The impeller of a magnetic drive pump floats along a fixed spindle. At each end something must stop it, so that it does not grind into the plastic casing.

- The spindle is 9.9 mm across, with a flat 4 mm from its axis that reaches 4 mm out from the casing's seat.
- The front seat is a plastic boss, flat between 13 and 16.6 mm diameter. The rear seat is a wider flat wall.
- Facing each seat, 3.6 mm away with the impeller centred, runs a carbon collar: 20 mm outside, 10 mm bore, with a flushing groove 3 mm wide across it.
- Total end float of the impeller: 1.2 mm.
- Speed 2,900 rpm. Thrust toward the inlet is at most 0.112 MPa × π × 19.5² = 134 N.
- Immersed in dilute hydrochloric or sulphuric acid up to 80 °C, never hydrofluoric. No metal.
- The same piece must serve both ends: 12,000 a year.

Carbon running directly on the plastic boss would wear it away, so a hard ring goes between them. Alumina resists these acids and can be ground flat. The ring is pressed and fired, and both faces are then ground.

A thickness of 3 mm leaves 0.6 mm at each end, the 1.2 mm of float asked for. The outside is 19 mm. Less the bore and the collar's groove, about 177 mm² of contact remains, and 134 N presses there with 0.8 MPa. On the front boss the same force gives 134 / 84 = 1.6 MPa, which plastic can bear.

The bore is 10.1 mm with a flat 4.15 mm from the axis. It slides on by hand, but cannot turn with the collar and rub on its plastic seat. The faces are plain, because the flushing groove is already in the carbon. With both faces alike, the ring fits at either end.

CAD program (FreeCAD, mm):

```python
"""Thrust ring."""

import math

import FreeCAD as App
import Part
from FreeCAD import Vector

SOCKET_D = 10
SOCKET_FLAT = 4.1
THRUST_D = 20
THRUST_T = 3


def d_shape(d, flat, z):
    """A circle with a flat on top, at height z."""
    r = d / 2
    half = math.sqrt(r**2 - flat**2)
    left = Vector(-half, flat, z)
    right = Vector(half, flat, z)
    arc = Part.Arc(left, Vector(0, -r, z), right).toShape()
    top = Part.LineSegment(right, left).toShape()
    return Part.Face(Part.Wire([arc, top]))


stock = 0

thrust = Part.makeCylinder((THRUST_D - 1) / 2, THRUST_T + 2 * stock, Vector(0, 0, -stock))
socket = d_shape(SOCKET_D + 0.1, SOCKET_FLAT + 0.05, -stock)
thrust = thrust.cut(socket.extrude(Vector(0, 0, THRUST_T + 2 * stock)))

result = thrust
Part.show(result)
```
